An encoder with its own bearings rides on the end of a motor shaft, and its housing must be kept from turning while it follows the shaft's slight tilt and heat growth. Zero is the motor's rear shield, which has two M3 threads at (±30, 0) mm; the encoder's two mounting pads face it at 8.9 mm, with M2.5 threads at (0, ±17.5) mm, round a 26 mm boss that comes forward between them, and the shield's raised rim leaves a radius of 34 mm. The turning load is only the drag of two small bearings, a few thousandths of a newton metre, but any twist reads as a false angle; 100,000 a year, fitted without strain on the encoder.

The part has to be stiff against turning and soft against tilt and axial movement, which suits a thin strip standing on edge to the twist. It is stamped and bent from 0.3 mm stainless spring steel.

A flat ring, 42 mm outside and 28 mm inside, goes round the boss and is screwed to the pads. At each side a leg 14 mm wide bends down 8.6 mm to a wing on the shield. Turning the encoder would load the legs across their 14 mm width, where, being only 8.6 mm long, they shear about eight times as far as they bend. Tilting or axial movement bends the strip, above all the flat ring, across its 0.3 mm, which is about 240 times softer for a strip as long as a leg, with its ends held parallel. The bends have a 2 mm inside radius, to spare the hard strip.

The wings' holes are curved slots about the axis, reaching 6 degrees each way. The encoder settles on the shaft first, and the wings are tightened where they lie. They end 33.4 mm from the axis, inside the shield's rim.

The part in FreeCAD (millimetres):

```python
"""Spring mount.  Its wings lie on z = 0; their slots let it be screwed down without strain."""

import math

import FreeCAD as App
import Part
from FreeCAD import Vector

FRAME, LENGTH = 80, 138.3
SHIELD_T, COVER_L = 7, 31
HOUSING_L = LENGTH - COVER_L - SHIELD_T
COVER_Z = HOUSING_L + SHIELD_T
CLEAR = {2: 2.2, 2.5: 2.9, 3: 3.4, 4: 4.5}
ENCODER_BEARING = (12, 21, 5, 14.9)  # 6801
SPACER_T = 1
ENC_BEARING_Z = 110
ENC_FACE_Z = ENC_BEARING_Z + 2 * ENCODER_BEARING[2] + SPACER_T
ENC_PLATE_T = 4
ENC_PAD_H = 0.8
ENC_PAD_Y = 17.5
MOUNT_T, MOUNT_BEND_R, MOUNT_D, MOUNT_BORE = 0.3, 2, 42, 28  # spring mount
WING_W, WING_X, WING_END, WING_SCREW_R, WING_SWING = 14, 24.5, 33.4, 30, 6
MOUNT_Z = ENC_FACE_Z - ENC_PLATE_T - ENC_PAD_H - MOUNT_T
PAD_SCREWS = [(0, -ENC_PAD_Y), (0, ENC_PAD_Y)]


def outline(*corners, y=0):
    """A closed outline through square corners (x, z), or (x, z, radius) where it is rounded."""
    points = [Vector(c[0], y, c[1]) for c in corners]
    arcs, ends = [], []
    for i, corner in enumerate(corners):
        p = points[i]
        if len(corner) == 3:
            radius = corner[2]
            back = (points[i - 1] - p).normalize()
            ahead = (points[(i + 1) % len(points)] - p).normalize()
            start, end = p + back * radius, p + ahead * radius
            middle = p + (back + ahead) * (radius * (1 - math.sqrt(0.5)))
            arcs.append(Part.Arc(start, middle, end).toShape())
            ends.append((start, end))
        else:
            arcs.append(None)
            ends.append((p, p))
    edges = []
    for i, arc in enumerate(arcs):
        if arc:
            edges.append(arc)
        edges.append(Part.LineSegment(ends[i][1], ends[(i + 1) % len(ends)][0]).toShape())
    return Part.Face(Part.Wire(edges))


WING_DROP = MOUNT_Z - COVER_Z


def wing_slot():
    def polar(radius, angle):
        a = math.radians(angle)
        return Vector(radius * math.cos(a), radius * math.sin(a), 0)

    half = CLEAR[3] / 2
    inner, outer = WING_SCREW_R - half, WING_SCREW_R + half
    low = polar(WING_SCREW_R, -WING_SWING) + polar(half, -WING_SWING - 90)
    high = polar(WING_SCREW_R, WING_SWING) + polar(half, WING_SWING + 90)
    return Part.Face(Part.Wire([
        Part.Arc(polar(outer, -WING_SWING), polar(outer, 0), polar(outer, WING_SWING)).toShape(),
        Part.Arc(polar(outer, WING_SWING), high, polar(inner, WING_SWING)).toShape(),
        Part.Arc(polar(inner, WING_SWING), polar(inner, 0), polar(inner, -WING_SWING)).toShape(),
        Part.Arc(polar(inner, -WING_SWING), low, polar(outer, -WING_SWING)).toShape(),
    ]))


t, r, x = MOUNT_T, MOUNT_BEND_R, WING_X
root = (MOUNT_BORE + MOUNT_D) / 4
end = WING_END + 1  # trimmed round to WING_END
wing = outline(
    (root, WING_DROP), (x - t, WING_DROP, r), (x - t, 0, r + t), (end, 0), (end, t), (x, t, r), (x, WING_DROP + t, r + t), (root, WING_DROP + t),
    y=-WING_W / 2).extrude(Vector(0, WING_W, 0))
trim = Part.makeCylinder(WING_END, FRAME, Vector(0, 0, -FRAME / 2))
trim.rotate(Vector(0, 0, 0), Vector(0, 0, 1), 90)  # keeps the seam off the wing
wing = wing.common(trim)
wing = wing.cut(wing_slot().extrude(Vector(0, 0, t)))
other_wing = wing.mirror(Vector(0, 0, 0), Vector(1, 0, 0))

ring = Part.makeCylinder(MOUNT_D / 2, t, Vector(0, 0, WING_DROP))
ring = ring.cut(Part.makeCylinder(MOUNT_BORE / 2, t + 2, Vector(0, 0, WING_DROP - 1)))
for px, py in PAD_SCREWS:
    ring = ring.cut(Part.makeCylinder(CLEAR[2.5] / 2, t + 2, Vector(px, py, WING_DROP - 1)))

result = ring.multiFuse([wing, other_wing]).removeSplitter()
Part.show(result)
```
